- The output face of a swivel unit, to which customers bolt 40 kg of tooling.
- Datum: centre of the tool face, depths below it, angles from +x.
- Tool side, 155 mm round: four M10 on a 90 mm square; four 10 H7 holes on a 90 circle from 0 degrees, for sleeves that enter 5 mm; four M5 air outlets on a 56 circle from 45 degrees; 40 mm bore.
- Shaft side: a 100 mm collar with its face 14 mm down. It has M5 threads on a 90 circle from 0 degrees, an 8 mm dowel hole at 60 degrees and a dowel slot at 250, both at radius 41.5, and air holes under the outlets, each with an O-ring let into the collar's face.
- A 15 mm stop pin with a 16 mm head hangs at radius 67.5, at 270 degrees; a shorter-swing version has it at 180.
- Fixed blocks begin 19 mm down.
- Loads: braking at every swing, up to 250 N m; 800 N pull.
- Oil mist; 300 a year.

Tools come and go on this face, so its threads and 10 H7 holes should last: C45 rather than aluminium. It is turned from both sides, drilled on its pilot, blackened against the mist, and ground on the tool face.

The thickness is 18 mm, which leaves 1 mm over the fixed blocks. The M10 threads run right through, so the customer must be told that a tool's screws may enter 18 mm at most: past 19 they strike the blocks as the flange turns. A recess 4 mm deep centres the flange on the collar.

The sleeve holes and the collar's threads share the same four places, so each hole does both jobs. It is 10.5 deep, the M5 screw's head fills the lower 5, and 5.5 remain for the sleeve. The floor under the head is 3.5 mm.

Those small screws can't be trusted with 250 N m by friction, so two dowels are pressed into blind holes, 9 deep from below, and leave the tool face whole.

The pin's hole has a step for its head, so the pin can't work down. It leaves 2.5 mm to the rim along the shank, and 1.8 mm round the head (0.8 at the rim's chamfer), which allows only a light press.

The part in build123d (millimetres):

```python
"""Flange. The underside lies on z = 0, the stop pin's hole on -y."""

import math
from build123d import *

DOWN = (Align.CENTER, Align.CENTER, Align.MAX)
M5 = (5, 0.8, 4.2)
M10 = (10, 1.5, 8.5)
M5_CLEAR = 5.5
DOWEL_GRIP = 0.03
LEAD = 0.5  # lead-in chamfer of seats, pilots and dowel holes
FLANGE_D = 155
FLANGE_T = 18
FLANGE_EDGE = 1
CENTRE_D, CENTRE_EDGE = 40, 0.7
TOOL_SQUARE, TOOL_EDGE = 90, 0.3
TOOL_DOWEL_PCD, TOOL_DOWEL_D = 90, 10  # H7, for the tool's centring sleeves
FLANGE_CBORE_DEPTH = 10.5
OUTLET_PCD, OUTLET_TAP, OUTLET_CSINK = 56, 8, 6.5
FLANGE_RECESS, FLANGE_DOWEL_HOLE = 4, 9
PIN_R = 67.5
PIN_D = 15
PIN_HEAD_H = 3
PIN_CBORE = 16.4
COLLAR_D = 100
COLLAR_DOWEL_D = 8
COLLAR_DOWEL_R, COLLAR_DOWEL_ANGLES = 41.5, (60, 250)  # not quite opposite, so that the flange goes on one way only


def polar(diameter, count, start):
    return [(diameter / 2 * math.cos(math.radians(start + k * 360 / count)), diameter / 2 * math.sin(math.radians(start + k * 360 / count))) for k in range(count)]


OUTLETS = polar(OUTLET_PCD, 4, 45)
COLLAR_DOWELS = [polar(2 * COLLAR_DOWEL_R, 1, angle)[0] for angle in COLLAR_DOWEL_ANGLES]
TOOL_SCREWS = polar(TOOL_SQUARE * math.sqrt(2), 4, 45)
TOOL_DOWELS = polar(TOOL_DOWEL_PCD, 4, 0)
PIN_HOLES = [(0, -PIN_R), (-PIN_R, 0)]  # the second hole serves the 90 degree version, and stays empty


def facing(point, outward):
    """A place on a face, its z pointing out of the metal."""
    return Location(Plane(origin=point, z_dir=outward))


def on(plane, points):
    return [plane.location * Pos(*p) for p in points]


def from_below(points, z):
    return [facing((x, y, z), (0, 0, -1)) for x, y in points]


def drilled(d, depth, point=140):
    """A drilled hole at each current location; depth is that of the full diameter."""
    Cylinder(d / 2, depth, align=DOWN, mode=Mode.SUBTRACT)
    if point < 180:
        with Locations((0, 0, -depth)):
            Cone(0, d / 2, d / 2 / math.tan(math.radians(point / 2)), align=DOWN, mode=Mode.SUBTRACT)


def sunk(d, lead):
    """A 90 degree chamfer at the mouth of a hole of diameter d."""
    Cone(d / 2, d / 2 + lead, lead, align=DOWN, mode=Mode.SUBTRACT)


def tapped(thread, tap_depth, drill_depth, point=140):
    drilled(thread[2], drill_depth, point)
    drilled(thread[0], tap_depth, 180)


def reamed(d, depth):
    drilled(d, depth, 180)
    sunk(d, LEAD)


def turned(profile, axis=Axis.Z, mode=Mode.ADD):
    """Revolves (radius, place along the axis) points about Z or X."""
    with BuildSketch(Plane.XZ, mode=Mode.PRIVATE) as section:
        Polygon(*(profile if axis == Axis.Z else [(x, r) for r, x in profile]), align=None)
    revolve(section.sketch.faces(), axis, mode=mode)


r, bore, pilot = FLANGE_D / 2, CENTRE_D / 2, COLLAR_D / 2
face = Plane.XY.offset(FLANGE_T)
with BuildPart() as flange:
    turned([(pilot + LEAD, 0), (r - LEAD, 0), (r, LEAD), (r, FLANGE_T - FLANGE_EDGE), (r - FLANGE_EDGE, FLANGE_T), (bore + CENTRE_EDGE, FLANGE_T),
            (bore, FLANGE_T - CENTRE_EDGE), (bore, FLANGE_RECESS), (pilot, FLANGE_RECESS), (pilot, LEAD)])
    with Locations(*on(face, TOOL_SCREWS)):
        drilled(M10[0], FLANGE_T, 180)
        sunk(M10[0], TOOL_EDGE)
    with Locations(*on(face, TOOL_DOWELS)):
        drilled(M5_CLEAR, FLANGE_T - FLANGE_RECESS, 180)
        drilled(TOOL_DOWEL_D, FLANGE_CBORE_DEPTH, 180)
        sunk(TOOL_DOWEL_D, TOOL_EDGE)
    with Locations(*on(face, PIN_HOLES)):
        drilled(PIN_D, FLANGE_T, 180)
        drilled(PIN_CBORE, PIN_HEAD_H, 180)
    with Locations(*on(face, OUTLETS)):
        tapped(M5, OUTLET_TAP, FLANGE_T, 180)
        sunk(M5[0], (OUTLET_CSINK - M5[0]) / 2)
    with Locations(*from_below(COLLAR_DOWELS, FLANGE_RECESS)):
        reamed(COLLAR_DOWEL_D - DOWEL_GRIP, FLANGE_DOWEL_HOLE)

result = flange.part
```
